The underside of a robot's mist head. Datum: the neck's top face; the neck is 88 mm in radius. Angles count anticlockwise, seen from above.

- Light ring: 192.2 mm outside radius, lower edge 157 mm up, lapped by 5 mm.
- Inside, presence radars look out and down through the wall.
- Through the floor: air, 56 mm, in the middle; three 12 mm posts at 44 mm radius (60, 180, 300 degrees from the front); M4 fan screws on a 50 mm square; cables in an 18 mm grommet, 68 mm behind the axis; lamp screws and leads within 10 mm of 63 mm radius (0, 120, 240).
- A 9 mm drain hose leaves at 114 mm radius, 200 degrees.
- When the neck sinks, the lowest 27 mm pass a hole of 91.5 mm radius, and the rest stays above a rim of 128 mm radius, 72 mm up.

Peroxide, UV-C. 300 a year; tools under €10,000.

Radar has to see through the wall, which rules out metal, and a mould for a 390 mm bowl costs too much. So it is thermoformed ABS with a 2.5 mm wall, routed and painted.

The profile follows the sinking neck. A collar rises from 88 to about 89 mm radius over the first 27 mm, and passes the 91.5 mm hole. Then the wall flares out to 194 mm. At 128 mm radius its skin is 75 mm up, so it clears the rim by almost 3 mm. The last part is nearly upright, to 195 mm radius at 162 mm up. Inside, the light ring fits with 0.2 mm to spare. Collar and rim both lean outward by about 1.5 degrees or more, so the bowl leaves its form, and the bends between them have radii of 40 and 45 mm.

The floor lies on the neck, and the fan's screws clamp it there. The posts pass through 13 mm holes and stand on metal, so the ABS doesn't carry the tank.

The model, in CadQuery:

```python
"""Bowl. z = 0 is the floor under the robot, so the neck's top face lies at z = 1562. The front is -y, and angles count from it toward +x."""

import math
import cadquery as cq

NECK_R = 88
NECK_TOP = 1562
NECK_LAMPS = (0, 120, 240)
HEAD_R = 195
HEAD_WALL = 2.5
RING_Z = 1724
BOWL = [(0, NECK_TOP), (NECK_R, NECK_TOP, 3.5), (NECK_R + 1.5, 1604, 40), (HEAD_R - 0.8, 1693, 45), (HEAD_R, RING_Z)]
WAY_D = 18
LAMP_R = 68
PORTS = (60, 180, 300)
PORT_R = 44
NECK_WAY = (0, 68)
AIR_WAY_D = 56
MIST_FAN_HOLE = 25
HEAD_POST_D = 12
HOSE_D = 9
TRAY_DRAIN_AT = 200
BOWL_DRAIN_R = 114
BOWL_DRAIN_Z = 1618


def sin(angle):
    return math.sin(math.radians(angle))


def cos(angle):
    return math.cos(math.radians(angle))


def polar(radius, angle):
    """The point at that angle from the front."""
    return radius * sin(angle), -radius * cos(angle)


def grid(x, y):
    return [(-x, -y), (x, -y), (x, y), (-x, y)]


def inset(corners, by):
    """The open line through these corners, moved to its left."""
    points, moved = [cq.Vector(*c[:2]) for c in corners], []
    ways = [(b - a).normalized() for a, b in zip(points, points[1:])]
    for u, v, at, corner in zip(ways[:1] + ways, ways + ways[-1:], points, corners):
        to = at + cq.Vector(-u.y - v.y, u.x + v.x) * (by / (1 + u.dot(v)))
        moved.append((to.x, to.y, corner[2] - by * math.copysign(1, u.cross(v).z)) if len(corner) > 2 else (to.x, to.y))
    return moved


def turned(corners):
    """The solid between the z axis and the line through these corners, (radius, height, rounding)."""
    points = [cq.Vector(*c[:2]) for c in corners]
    section = cq.Workplane("XZ").moveTo(*corners[0])
    for before, at, after, corner in zip(points, points[1:], points[2:], corners[1:]):
        u, v = (before - at).normalized(), (after - at).normalized()
        reach = corner[2] / math.tan(u.getAngle(v) / 2)
        start, end = at + u * reach, at + v * reach
        section = section.lineTo(start.x, start.y).tangentArcPoint((end.x, end.y), relative=False)
    return section.lineTo(*corners[-1]).lineTo(0, corners[-1][1]).close().revolve(360, (0, 0), (0, 1))


def circle_of(radius, angles):
    return [polar(radius, a) for a in angles]


BOWL_DRAIN = polar(BOWL_DRAIN_R, TRAY_DRAIN_AT)
MIST_FAN_SCREWS = grid(MIST_FAN_HOLE, MIST_FAN_HOLE)
BOWL_HOLES = [((0, 0), AIR_WAY_D), (NECK_WAY, WAY_D + 4), *((p, HEAD_POST_D + 1) for p in circle_of(PORT_R, PORTS)), *((p, 5) for p in MIST_FAN_SCREWS), *((p, 22) for p in circle_of(LAMP_R - 5, NECK_LAMPS))]

bowl = turned(BOWL).cut(turned(inset(BOWL, HEAD_WALL)))

# the floor's openings
openings = cq.Workplane("XY", origin=(0, 0, NECK_TOP))
for at, d in BOWL_HOLES:
    openings = openings.moveTo(*at).circle(d / 2)
bowl = bowl.cut(openings.extrude(HEAD_WALL))

drain = cq.Workplane("XY", origin=(*BOWL_DRAIN, BOWL_DRAIN_Z)).circle((HOSE_D + 1) / 2).extrude(20)
result = bowl.cut(drain)
```
